- The wheel receives the torque of a servo's third gear stage and hands it to a pinion that hangs below it.
- Datum: gearbox floor, heights upwards.
- Driver: hardened steel, 10 teeth, module 0.4, 25°, shift +0.2, axis 9.0 mm away, teeth from 6.8 to 9.15 mm. Tooth play 0.024 mm, half from each gear.
- Hanging pinion: toothed spigot 6.54 mm across, from its shoulder at 7.15 mm up to 9.15 mm.
- Other gears turn below 6.8 mm. A fixed thrust face lies at 9.25 mm.
- Nearest fixed part: 7.8 mm from the axis.
- Stall load: 0.56 N m, up to 90 N at the teeth; 138 rpm; greased.
- 50,000 are needed a year.

Height allows a face of only 2.0 mm, and the driver has just 10 small teeth. Contact pressure at stall is therefore high, about 1,600 MPa by estimate, which would dent brass.

The wheel is 42CrMo4, bought already tempered to about 30 HRC. It can still be turned and hobbed, and no heat treatment follows that could warp a thin disc. Root stress is near 90 / (2.0 × 0.4 × 0.5) = 225 MPa, well within this steel.

The centre distance gives 35 teeth, shifted by −0.2, and a tip diameter of 14.64 mm, about 0.5 mm clear of the nearest fixed part.

The 6.5 mm bore is plain. The pinion's hardened stubs press into it with 0.04 mm of interference, guided by a 0.3 mm lead-in on the side they enter.

CAD program (CadQuery, mm):

```python
"""Third wheel, drawn upside down: z = 0 is its upper face, 9.15 mm above the gearbox floor, and the pinion enters at z = 2.0, the lower face."""

from math import acos, cos, pi, radians, sin, tan
import cadquery as cq


class Teeth:
    def __init__(self, module, count, shift, pressure_angle):
        self.module = module
        self.count = count
        self.shift = shift
        self.pressure_angle = pressure_angle


lead_in = 0.3
third_wheel_teeth = Teeth(0.4, 35, -0.2, 25)
backlash = 0.012  # comes off each tooth
broken = 0.1
third_face = 2.0
third_bore = 6.5


def turned(profile):
    """Revolves a closed profile of (radius, height) points about Z."""
    return cq.Workplane("XZ").polyline(profile).close().revolve(360, (0, 0, 0), (0, 1, 0))


def polar(r, angle):
    return r * cos(angle), r * sin(angle)


def tip_d(teeth):
    return teeth.module * (teeth.count + 2 + 2 * teeth.shift)


def root_d(teeth):
    return teeth.module * (teeth.count - 2.5 + 2 * teeth.shift)


def half_tooth(teeth, r):
    """Half the angle that an involute tooth fills at the radius r."""
    pressure = radians(teeth.pressure_angle)
    roll = acos(min(teeth.module * teeth.count / 2 * cos(pressure) / r, 1))
    thickness = pi / 2 + 2 * teeth.shift * tan(pressure) - backlash / teeth.module
    return thickness / teeth.count + tan(pressure) - pressure - tan(roll) + roll


def toothed(teeth, height):
    """An involute gear blank, slightly over its tip diameter; one tooth points along +X."""
    root, out = root_d(teeth) / 2, tip_d(teeth) / 2 + 0.05 * teeth.module
    middle = (root + out) / 2

    def flank(k, r, side):
        return polar(r, 2 * pi * k / teeth.count + side * half_tooth(teeth, r))

    outline = cq.Workplane("XY").moveTo(*flank(0, root, -1))
    for k in range(teeth.count):
        outline = (
            outline.threePointArc(flank(k, middle, -1), flank(k, out, -1))
            .lineTo(*flank(k, out, 1))
            .threePointArc(flank(k, middle, 1), flank(k, root, 1))
        )
        if k < teeth.count - 1:
            outline = outline.lineTo(*flank(k + 1, root, -1))
    return outline.close().extrude(height)


def ring_profile(bore, outside, height, lead=lead_in, edge=broken):
    """The bore has its lead-in at the top."""
    r, out, c = bore / 2, outside / 2, edge
    return [(r, 0), (out - c, 0), (out, c), (out, height - c), (out - c, height), (r + lead, height), (r, height - lead)]


wheel = turned(ring_profile(third_bore, tip_d(third_wheel_teeth), third_face))
wheel = wheel.intersect(toothed(third_wheel_teeth, third_face))

result = wheel
```
